We need a cover that closes the gear and clutch chamber under a milling machine's table feed. It keeps fingers, chips and coolant out, takes knocks, and comes off for setting the clutch.

Datum: the lower end of the chamber's round collar, on the shaft axis.
- Collar: 96.4 mm across at its end, 97.4 mm at the groove. The groove is 95.8 mm across, from 2.5 to 4.5 mm above the end.
- The body's floor is 18 mm above the end.
- Turning parts hang below the end: the shaft and its nut to 10.7 mm at the centre, and three screw heads to 10 mm, out to 22.5 mm radius. The cover must never touch them.

5,000 a year.

A part that snaps over a groove and survives knocks suits polypropylene, injection-moulded with a 2.5 mm floor and a 1.4 mm skirt. It gives enough for the hooks to strip off the mould's core.

Two opposite hooks, each 20° long, reach about 0.65 mm into the groove. With only two, the cover can go slightly oval as it passes the collar. Their flanks are 30° for pushing on and 60° for pulling off. Six ribs inside seat on the collar's end, so the cover is held between ribs and hooks.

The floor is crowned by 4 mm. At the rim its inside is 10.4 mm below the collar's end, where a flat floor would foul the shaft by 0.3 mm; at the centre it is 14.4 mm, leaving 3.7 mm, and about 3.6 mm under the screw heads. A floor 3 mm higher would leave only 0.7 and 0.6 mm, too little for a cover that takes knocks: at 1.6 mm thick, a push of about 20 N at the centre would bend it onto the turning shaft. The depth alone is not enough, as about 40 N would still press a 1.6 mm crown nearly flat and onto the shaft, so the floor is 2.5 mm thick. It takes about 100 N at the centre to close the gap.

The skirt runs 7 mm up the collar. It opens upward, with about 0.3 mm all round, so coolant that runs down the collar gets in. With no way out it would pool under the clutch, so a 6 mm hole at the centre, the floor's lowest point, drains it. The shaft's end is 6.2 mm above the hole's mouth, out of a fingertip's reach: ISO 13857 asks for 5 mm behind a round hole of this size.

Two radial wedge fins, 2 mm thick, stand underneath, 28° either side of the front.

CAD program (CadQuery, mm):

```python
"""Gear cover, as fitted: z = 0 is 15 mm below the collar's end and 3 mm above the fins' feet, z up; the front is -y."""

import math

import cadquery as cq

DRAFT = 1
COLLAR_END = 15
BEAD_Z = 18.5
GROOVE_R = 47.9
COVER_R, COVER_WALL, COVER_FLOOR, COVER_Z = 50.5, 1.6, 2.5, (2.1, 22)
FIN_ANGLE, FIN_R, FIN_T = 28, (28, 39, 49), 2  # radial, each side of the front; radii of the wedge's toe and of its level foot
HOOK_ARC, COVER_CROWN = 20, 4
FIN_FOOT, DRAIN_D = -3, 6  # the drain lets out coolant, at the floor's lowest point


def crowned(r, z, rim_r, rim_z, fillets):
    """Solid of revolution round the drain, with a crowned bottom that meets the wall at (r, z); fillets are (corner, radius) pairs."""
    radius = (r**2 + COVER_CROWN**2) / (2 * COVER_CROWN)
    half = math.atan2(COVER_CROWN, r)
    middle = (radius * math.sin(half), z - COVER_CROWN + radius * (1 - math.cos(half)))
    start = (DRAIN_D / 2, z - COVER_CROWN + radius - math.sqrt(radius**2 - (DRAIN_D / 2) ** 2))
    section = (
        cq.Sketch()
        .arc(start, middle, (r, z))
        .segment((rim_r, rim_z))
        .segment((DRAIN_D / 2, rim_z))
        .close()
        .assemble()
    )
    for corner, fillet_r in fillets:
        section = section.reset().vertices(cq.selectors.NearestToPointSelector((*corner, 0))).fillet(fillet_r)
    section.reset()
    return cq.Workplane("XZ").placeSketch(section).revolve(360, (0, 0, 0), (0, 1, 0))


low, top = COVER_Z
inside, floor, (toe, heel, tip) = COVER_R - COVER_WALL, low + COVER_FLOOR, FIN_R

# snaps into the collar's groove: 30 degrees on, 60 off
hook = (
    cq.Workplane("XZ")
    .polyline([
        (inside + 0.3, BEAD_Z + 1.7),
        (GROOVE_R + 0.15, BEAD_Z - 0.3),
        (GROOVE_R + 0.15, BEAD_Z - 0.6),
        (inside + 0.3, BEAD_Z - 1.26),
    ])
    .close()
    .revolve(HOOK_ARC, (0, 0, 0), (0, 1, 0))
    .rotate((0, 0, 0), (0, 0, 1), -HOOK_ARC / 2)
)

root = cq.Sketch().rect(tip - toe, FIN_T).vertices().fillet(0.6)
wedge = (
    cq.Workplane("XZ")
    .polyline([
        (toe, low - COVER_CROWN / 2),
        (heel, FIN_FOOT),
        (tip, FIN_FOOT),
        (tip, low + 0.5),
        (toe, low + 0.5),
    ])
    .close()
    .extrude(FIN_T, both=True)
)
fin = (
    cq.Workplane("XY", origin=((toe + tip) / 2, 0, low + 0.5))
    .placeSketch(root)
    .extrude(FIN_FOOT - low - 0.5, taper=DRAFT)
    .intersect(wedge)
)

outer = crowned(COVER_R - 0.4, low, COVER_R, top, [((COVER_R - 0.4, low), 1.5), ((COVER_R, top), 0.5)])
inner = crowned(inside - 0.2, floor, inside + 0.2, top, [((inside - 0.2, floor), 0.5)])
cover = outer.cut(inner)
for angle in (-90 - FIN_ANGLE, -90 + FIN_ANGLE):
    cover = cover.union(fin.rotate((0, 0, 0), (0, 0, 1), angle))
for angle in (0, 180):
    cover = cover.union(hook.rotate((0, 0, 0), (0, 0, 1), angle))

# seat on the collar's end
ribs = (
    cq.Workplane("XY", origin=(0, 0, floor - 0.8))
    .polarArray(inside - 0.7, 30, 360, 6)
    .rect(2.8, 1.3)
    .extrude(COLLAR_END - floor + 0.8, taper=DRAFT)
)

result = cover.union(ribs)
```
